- Carries a whole robotic pool cleaner; 20,000 a year. Datum: floor at mid-footprint, x travel, y across, z up, mm.
- Motor unit: flange underside z 50.5, 4.2 screws at (±49.5, ±136), with a 7 mm locating hole round the one at (49.5, 136) and a 7 mm slot round the one at (-49.5, -136); a well below it to z 24.5. Its 16 mm drive hubs leave sideways at x 0, z 80.
- Two 10 mm axles at x ±154, z 47.5 need support at mid-width, where the rollers leave 5.4.
- Side frames: inner faces y ±197.3, screws at x/z ±33/115 and ±84/46. Pins, 6 mm, at ±57/80 and 0/35.
- Brush arms, bore 8.2, swing at x 0, z 62, y ±167.4 to 171.4.
- Bulkhead feet at x ±67.5, z 113 and 127, out to y ±163. Higher up the bulkheads have stops at z 226, x ±61 to ±69, out to y ±165. End shells rest at z 103 beyond x ±79.
- Intake nozzles, 21 x 200, at x ±76.5.
- Handle slots above z 137.5 must not leak into the suction chamber, at 5 kPa.
- Drain flaps, rubber, 50 mm across and 1.5 thick with a 6.2 hole, lie under the floor at (35, 110) and (-35, -110), each on a 4.2 screw.
- Lifted with 250 N; must drain.

One ABS moulding can hold all these axes in line, and at 20,000 a year it pays for a mould with a slide on each side. It is a tub with 3 mm walls and its underside at z 20, low at the ends for the shells.

The slides form 10 mm posts that reach out about 32 mm to the side frames, 12 mm bosses for the idler pins, and the pivots of the brush arms. At mid-width each axle has a blade between its rollers, under 4 mm thick there. Its slot is open below, so an axle goes in with its rollers already on.

Between the bulkheads each side wall runs on up to the roof as a partition, which shuts off the handle's slot. Suction puts about 5 kPa x 0.015 m² = 75 N on it, so a rib up to 9 mm deep crosses it near the top and carries the load to the bulkheads' stops.

Two groups of six 12 mm holes in the floor drain the tub; suction pulls the flaps shut over them.

The model, in CadQuery:

```python
"""Chassis."""

import math
import cadquery as cq

WALL = 2.8  # covers
DRAFT = 1
CORNER_R, ROOT_R = 1.4, 0.8  # inside corners between walls, and at the roots of ribs and teeth
SEAM = 0.5
CLEAR = 3.8
BIG_PILOT = 3.4
BIG_BOSS = 9
BODY_X, BODY_Y, BODY_Z = 191, 196, 266.5  # half length, half width, height
CROWN_X, CROWN_Y, WAIST_R = 550, 1150, 700  # radii of the top along and across, and of the sides in plan
SHOULDER_MID, SHOULDER_END, TUMBLE = 49, 33, 3  # the top corner at mid-length and at the nose; lean of the sides
BELLY_Z, BILGE = 101.5, 41  # underside, lower corner
CENTRE_X = 79  # seam between the middle covers and the ends
FLANGE_X = 75
SILL_Z = 137.5  # foot of the side panels
INTAKE_X = 76.5
INTAKE_W = 21
INTAKE_L = 200
AXLE_X, AXLE_Z = 154, 47.5
AXLE_D = 10
TRACK_Y = 173
DRIVE_Z = 80
IDLER_X = 57
PIVOT_PIN_D = 6
POST_D, LOCATING_POST, POST = 10, (33, 115), (84, 46)
FRAME_Y = 197.3
HUB_D = 16
MODULE = 1.5
GEAR_TEETH = 50
PINION_TEETH = 10
CRANK_Z = DRIVE_Z - MODULE * (GEAR_TEETH + PINION_TEETH) / 2
ARM_Y = 167.4
ARM_T = 4
ARM_PIVOT_Z = 62
TUB_X, TUB_Y, TUB_Z, TUB_WALL, TUB_KNEE, TUB_RIM, TUB_RIM_X = 101, 164.5, 20, 3, 55, 103, 120
TUB_SCREWS = [(67.5, 127), (67.5, 113)]
DRAIN = (35, 110)
DRAIN_SPIGOT = 6.2
DRAIN_SEAT = TUB_Z - 1.2
SPRUE = (24, 0)
RIM_SLOPE = 0.5  # degrees, of the chassis' low rims and the grille shells' soles on them
BULKHEAD_X = FLANGE_X - WALL - 0.2
BRACE_Z, BRACE_T, BRACE = 226, 2, [(68, -2), (67, 3), (40, 9)]  # the rib across each partition: height, thickness, and its depth at places along it
BOX_LOW = 54
BOX_WALL = 3.5
BOX_MOUNT, BOX_DOWEL = (49.5, 136), 7
SIDES = (0, 180)


def tan(degrees):
    return math.tan(math.radians(degrees))


def polar(r, degrees, about=(0, 0)):
    return about[0] + r * math.cos(math.radians(degrees)), about[1] + r * math.sin(math.radians(degrees))


def spot(axis, u, v, w):
    """The point that lies at w along the axis; u, v are the other two coordinates in their natural order."""
    return cq.Vector(u, w, v) if axis == "y" else cq.Vector(u, v, w)


def both(u, v):
    return [(u, v), (-u, v)]


def oblong(z, half_x, half_y, r, x=0):
    """A rectangle with round corners, as a wire at height z."""
    a, b = half_x - r, half_y - r
    return (
        cq.Workplane("XY", origin=(x, 0, z))
        .moveTo(-a, -half_y)
        .lineTo(a, -half_y)
        .tangentArcPoint((r, r))
        .lineTo(half_x, b)
        .tangentArcPoint((-r, r))
        .lineTo(-a, half_y)
        .tangentArcPoint((-r, -r))
        .lineTo(-half_x, -b)
        .tangentArcPoint((r, -r))
        .close()
        .val()
    )


def peg(axis, at, d, start, end, draft=0):
    """A round boss or hole, d across at start, that narrows by the draft."""
    base, way, length = spot(axis, *at, start), spot(axis, 0, 0, end - start), abs(end - start)
    if draft:
        return cq.Solid.makeCone(d / 2, d / 2 - length * tan(draft), length, base, way)
    return cq.Solid.makeCylinder(d / 2, length, base, way)


def pilot(axis, at, start, end, d):
    """The hole for a tapping screw, drafted from its mouth at start."""
    return peg(axis, at, d, start, end, 0.55)


def turned(part, angle):
    return part.rotate((0, 0, 0), (0, 0, 1), angle)


def group(solids):
    return cq.Workplane("XY").newObject(solids)


def joined(body, part, radius, shortest=0):
    """The body and the part in one, with a radius along the edges where they meet."""
    old = cq.Compound.makeCompound([*body.edges().vals(), *part.edges().vals()])

    def at_joint(edge):
        point = cq.Vertex.makeVertex(*edge.positionAt(0.4).toTuple())
        return edge.Length() > shortest and old.distance(point) > 0.01

    return body.union(part).edges().filter(at_joint).fillet(radius)


def cushion(x, half, low, high, top_r, low_r, sag, lean=0.0):
    """A section of the body across X: crowned top and bottom, round corners, sides that lean in toward the top."""

    def roof(y):
        return cq.Vector(x, y, high - y * y / (2 * CROWN_Y))

    def keel_line(y):
        return cq.Vector(x, y, low + sag * y * y)

    def corner(p, tip, q):
        return [p, p + (tip - p) * 0.56, q + (tip - q) * 0.56, q]

    a, d = half - lean - top_r, half - low_r
    crest = roof(a) + cq.Vector(0, top_r, -top_r * a / CROWN_Y)
    keel = keel_line(d) + cq.Vector(0, low_r, low_r * 2 * sag * d)
    down = (keel - crest).normalized()
    b, c = crest + down * (top_r * 0.92), keel - down * (low_r * 0.92)
    side = [corner(roof(a), crest, b), [b, c], corner(c, keel, keel_line(d))]
    other = [[cq.Vector(p.x, -p.y, p.z) for p in poles[::-1]] for poles in side[::-1]]
    top = [roof(-a), roof(0) * 2 - (roof(a) + roof(-a)) * 0.5, roof(a)]
    bottom = [keel_line(d), keel_line(0) * 2 - (keel_line(d) + keel_line(-d)) * 0.5, keel_line(-d)]
    return cq.Wire.assembleEdges([cq.Edge.makeBezier(poles) for poles in [top, *side, bottom, *other]])


def top_z(x, y):
    return BODY_Z - x * x / (2 * CROWN_X) - y * y / (2 * CROWN_Y)


def belly_z(x):
    return BELLY_Z + abs(x) / 40


def middle(inset=0.0):
    """The middle of the body's outer shape, or what lies inset within it."""
    end, sections = CENTRE_X + 11, []
    for k in range(11):
        x = -end + 2 * end * k / 10
        top, side, low = (inset * math.hypot(1, slope) for slope in (x / CROWN_X, x / WAIST_R, belly_z(x + 0.5) - belly_z(x - 0.5)))
        shoulder = SHOULDER_MID + (SHOULDER_END - SHOULDER_MID) * (x / BODY_X) ** 2
        sections.append(cushion(x, BODY_Y - x * x / (2 * WAIST_R) - side, belly_z(x) + low, top_z(x, 0) - top, shoulder - inset, BILGE - inset, 0.3 / 10000, TUMBLE))
    return cq.Solid.makeLoft(sections)


def intake_plan(z, grow=0.0):
    return oblong(z, INTAKE_W / 2 + grow, INTAKE_L / 2 + grow, 4 + grow, INTAKE_X)


def tub(inset=0.0, top=SILL_Z):
    levels = [(TUB_Z + inset, TUB_X), (TUB_KNEE, TUB_X + 2), (TUB_RIM + 2, TUB_RIM_X + 0.7), (top, TUB_RIM_X + 3)]
    solid = cq.Solid.makeLoft([oblong(z, x - inset, tub_y(z) - inset, 8 - inset) for z, x in levels], True)
    return cq.Workplane(obj=solid).faces("<Z").edges().fillet(CORNER_R + TUB_WALL - inset)


def tub_y(z):
    return TUB_Y + (z - TUB_Z) * tan(DRAFT)


def tub_end():
    """The chassis is low under the grille shells and rises between them."""
    points = [(CENTRE_X - SEAM, TUB_RIM), (250, TUB_RIM + (250 - CENTRE_X) * tan(RIM_SLOPE)), (250, 200), (CENTRE_X - 2.5, 200)]
    return cq.Workplane("XZ").polyline(points).close().extrude(250, both=True)


SUPPORT = [(TUB_X - 1, TUB_Z + 6), (AXLE_X - 14, AXLE_Z - 14), (AXLE_X + 15, AXLE_Z - 14), (AXLE_X + 15.4, AXLE_Z), (AXLE_X + 14.5, AXLE_Z + 10), (TUB_RIM_X - 1, TUB_RIM - 1), (TUB_X, TUB_KNEE)]


def axle_support():
    profile = cq.Workplane("XZ", origin=(0, 5, 0)).polyline(SUPPORT).close().extrude(10)
    for (x, z), r in ((SUPPORT[2], 10), (SUPPORT[4], 14)):
        profile = profile.edges(cq.selectors.NearestToPointSelector((x, 0, z))).fillet(r)
    height = AXLE_Z + AXLE_D / 2
    slot = cq.Workplane("XZ", origin=(0, 5, 0)).center(AXLE_X, height / 2).slot2D(height, AXLE_D + 0.2, 90).extrude(10)
    return (
        cq.Workplane("YZ")
        .polyline([(-1.6, TUB_Z), (1.6, TUB_Z), (2.45, TUB_RIM), (-2.45, TUB_RIM)])
        .close()
        .extrude(200, both=True)
        .intersect(profile)
        .cut(slot)
    )


def pin_seat(z):
    """The floor of a pin's seat in the side wall."""
    return tub_y(z) - TUB_WALL + 1.4


def led_in(axis, at, d, start, end, draft=0, lead=0.6):
    """A hole with a chamfer at its mouth."""
    return [peg(axis, at, d, start, end, draft), peg(axis, at, d + 2 * lead, start, start + math.copysign(lead + 0.3, end - start), 45)]


IDLERS, FRAME_POSTS = both(IDLER_X, DRIVE_Z), both(*LOCATING_POST) + both(*POST)
PIN_BOSSES = [*((at, TRACK_Y - 2.8) for at in IDLERS), ((0, CRANK_Z), ARM_Y - 0.9)]  # place and end


def side_holes():
    """In the posts and the side wall."""
    holes = [pilot("y", at, FRAME_Y + 1, TUB_Y + 2, BIG_PILOT) for at in FRAME_POSTS] + [pilot("y", (0, ARM_PIVOT_Z), ARM_Y + 5, TUB_Y, 4)]
    for at, end in PIN_BOSSES:
        holes += led_in("y", at, PIVOT_PIN_D + 0.15, end, pin_seat(at[1]), 0.5)
    return holes + [peg("y", (0, DRIVE_Z), HUB_D + 1, TUB_Y - 4, TUB_Y + 5)] + [peg("y", at, CLEAR, TUB_Y - 3, TUB_Y + 5) for x, z in TUB_SCREWS for at in both(x, z)]


def partition():
    """Shuts the handle's slot off from the suction chamber."""
    points = [(tub_y(z) - inset, z) for z, inset in ((SILL_Z, TUB_WALL), (SILL_Z, 0), (BODY_Z, 0), (BODY_Z, TUB_WALL))]
    return cq.Workplane("YZ").polyline(points).close().extrude(BULKHEAD_X - WALL - 0.2, both=True).intersect(cq.Workplane(obj=middle(WALL + 0.3)))


def partition_brace():
    """Carries the pump's suction to the bulkheads' stops, so that the seam under the side panel stays shut."""
    face = tub_y(BRACE_Z)
    half = [(x, face + deep) for x, deep in BRACE]
    plan = (
        cq.Workplane("XY", origin=(0, 0, SILL_Z))
        .polyline(half + [(-x, y) for x, y in half[::-1]])
        .close()
        .extrude(BODY_Z - SILL_Z)
        .edges("|Z")
        .edges(">>Y[-2]")
        .fillet(2)
        .edges("|Z")
        .edges(">Y")
        .fillet(20)
    )
    root, tip = BRACE_T / 2, BRACE_T / 2 - (BODY_Y - face + 1) * tan(0.6)
    return (
        cq.Workplane("YZ")
        .polyline([(face - 1, BRACE_Z - root), (BODY_Y, BRACE_Z - tip), (BODY_Y, BRACE_Z + tip), (face - 1, BRACE_Z + root)])
        .close()
        .extrude(BULKHEAD_X, both=True)
        .intersect(plan)
    )


floor = TUB_Z + TUB_WALL
wall = TUB_Y - 0.5

chassis = tub()
for side in SIDES:  # centre supports of the axles
    chassis = joined(chassis, turned(axle_support(), side), CORNER_R, 10)
chassis = chassis.cut(tub(TUB_WALL, SILL_Z + 1))
for side in SIDES:
    chassis = chassis.cut(turned(tub_end(), side))
chassis = chassis.union(group([peg("z", SPRUE, 5, TUB_Z + 1, TUB_Z - 3, 2)]))  # foot of the sprue

# posts and the intake's collar, with round roots
rooted = [peg("y", at, 12, wall, end, DRAFT) for at, end in PIN_BOSSES[:-1]] + [peg("y", at, POST_D, FRAME_Y, wall, -0.5) for at in FRAME_POSTS]
rooted.append(cq.Solid.makeLoft([intake_plan(TUB_Z + 1, 2.6), intake_plan(TUB_Z - 3, 2.6 - 4 * tan(DRAFT))], True))

posts = [peg("y", at, 12, wall, end, DRAFT) for at, end in (PIN_BOSSES[-1], ((0, ARM_PIVOT_Z), ARM_Y - 0.5))] + [peg("y", (0, ARM_PIVOT_Z), 8, wall, ARM_Y + ARM_T, 0.5)]
posts += [peg("z", BOX_MOUNT, BOX_DOWEL - 0.1, floor, BOX_LOW - 1.6), peg("z", BOX_MOUNT, BOX_DOWEL - 0.1, BOX_LOW - 1.6, BOX_LOW - 1, 40)]  # locates the motor unit
posts += [peg("z", at, BIG_BOSS + 0.8, floor - 1, BOX_LOW - BOX_WALL, DRAFT) for at in both(*BOX_MOUNT)]
posts += [peg("z", DRAIN, BIG_BOSS, floor - 1, floor + 16, DRAFT), peg("z", DRAIN, DRAIN_SPIGOT - 0.1, floor - 1, DRAIN_SEAT)]

holes = side_holes() + [pilot("z", at, BOX_LOW, floor, BIG_PILOT) for at in both(*BOX_MOUNT)] + [pilot("z", DRAIN, floor + 16, DRAIN_SEAT - 1, BIG_PILOT + 0.2)]
holes += [peg("z", polar(15.5, 60 * k, DRAIN), 12, TUB_Z - 1, floor + 1) for k in range(6)]
holes.append(cq.Solid.makeLoft([intake_plan(TUB_Z - 4, 0.2), intake_plan(floor + 1, 0.2 + (floor + 5 - TUB_Z) * tan(0.6))], True))

for side in SIDES:
    chassis = chassis.union(turned(partition(), side))
    chassis = joined(chassis, turned(partition_brace(), side), ROOT_R)
    chassis = joined(chassis, turned(group(rooted), side), CORNER_R)
    chassis = chassis.union(turned(group(posts), side))
    chassis = chassis.cut(turned(group(holes), side))

result = chassis
```
